A bench-top instrument needs a lid over its circuit boards and mains wiring. Dimensions are in mm from the middle of the case, level with the tops of its side walls: x across, y forwards, z up.

- Side walls: outer faces at x = ±212, with M3 threads at y = ±140, z = -11. Other screw heads stand on these faces from z = -25 down.
- Front and rear rails: grooves from z = 0 to 1.9, open at y = ±186, floors at y = ±189.
- Corner posts: outside x = ±212, beyond y = ±185.
- Fitting: the lid starts 3 mm behind its place, with the rear rail on it, and slides forwards into the front groove.
- Heat: 14 W leaves through it at 7 W/m²K, without a fan. It may run 20 K above a room at 15 to 35 °C.
- Earth: a wire is joined to its inner face.
- Making: 100 a year, in a shop that cannot dress visible welds.

The rails hold the lid's ends and the side walls take its screws, so one sheet with two folded skirts is enough. The ends have no flanges, which leaves no corner seam to weld.

It is laser cut and bent from 1.5 mm 5052-H32, which folds to an inside radius of one thickness and takes a welded earth stud. The sheet has 0.4 mm of play in the 1.9 mm grooves; 2 mm sheet would not enter.

The flat is 377.2 mm long, so each end reaches 2.6 mm into its groove and stops 0.4 mm short of the floor. The skirts lap the walls with 0.3 mm of clearance. They are 363.2 mm long, 3.4 mm short of the posts at each end, which allows the 3 mm slide. At 18 mm deep overall, they end 8.5 mm above the other screw heads.

Four 4 mm holes give the M3 screws 0.5 mm all round for bending errors. The lid has no vents: its mean rise is 14 / (0.16 m² x 7) = 12.5 K. Hot spots are to be tested.

The model, in build123d:

```python
"""Top cover, drawn upside down: x runs forwards, y across, and z down from its outer face, 1.5 above the side walls' tops."""

from build123d import *

WIDTH = 432
DEPTH = 410
THIN = 1.5
PLAY = 0.3
EDGE_R = 0.4
RAIL_D = 19
GROOVE_D = 3
BLADE = 4
POST_D = 20
SIDE_FLANGE, FLANGE_HOLE, COVER_PITCH = 18, 11, 280
RAIL_L = WIDTH - 2 * BLADE
SIDE_L = DEPTH - 2 * POST_D - 2 * EDGE_R
COVER_L = DEPTH - 2 * (RAIL_D - GROOVE_D + EDGE_R)
SKIRT_L, SKIRT_W = SIDE_L - 2 * GROOVE_D, RAIL_L + 2 * (THIN + PLAY)  # the top cover laps over the sides
SLACK = 4
UP = (Align.CENTER, Align.CENTER, Align.MIN)


def spread(dx, dy, at=(0, 0)):
    """The corners of a rectangle about a point; two points where one side is 0."""
    return sorted({(at[0] + i * dx / 2, at[1] + j * dy / 2) for i in (-1, 1) for j in (-1, 1)})


def channel(wide, high, t):
    return [(-(wide - t) / 2, high), (-(wide - t) / 2, t / 2), ((wide - t) / 2, t / 2), ((wide - t) / 2, high)]


COVER_LINE = channel(SKIRT_W, SIDE_FLANGE, THIN)


def holes(d, places):
    with Locations(*places):
        Hole(d / 2)


def fold(line, t, length):
    with BuildSketch(Plane.YZ) as section:
        with BuildLine():
            FilletPolyline(*line, radius=1.5 * t)
        trace(line_width=t)
    extrude(section.sketch, length / 2, both=True)


with BuildPart() as cover:
    fold(COVER_LINE, THIN, SKIRT_L)
    Box(COVER_L, SKIRT_W - 4 * THIN, THIN, align=UP)  # its ends lie in the rails' grooves
    with Locations(Plane.XZ):
        holes(SLACK, spread(COVER_PITCH, 0, (0, THIN + FLANGE_HOLE)))

result = cover.part
```
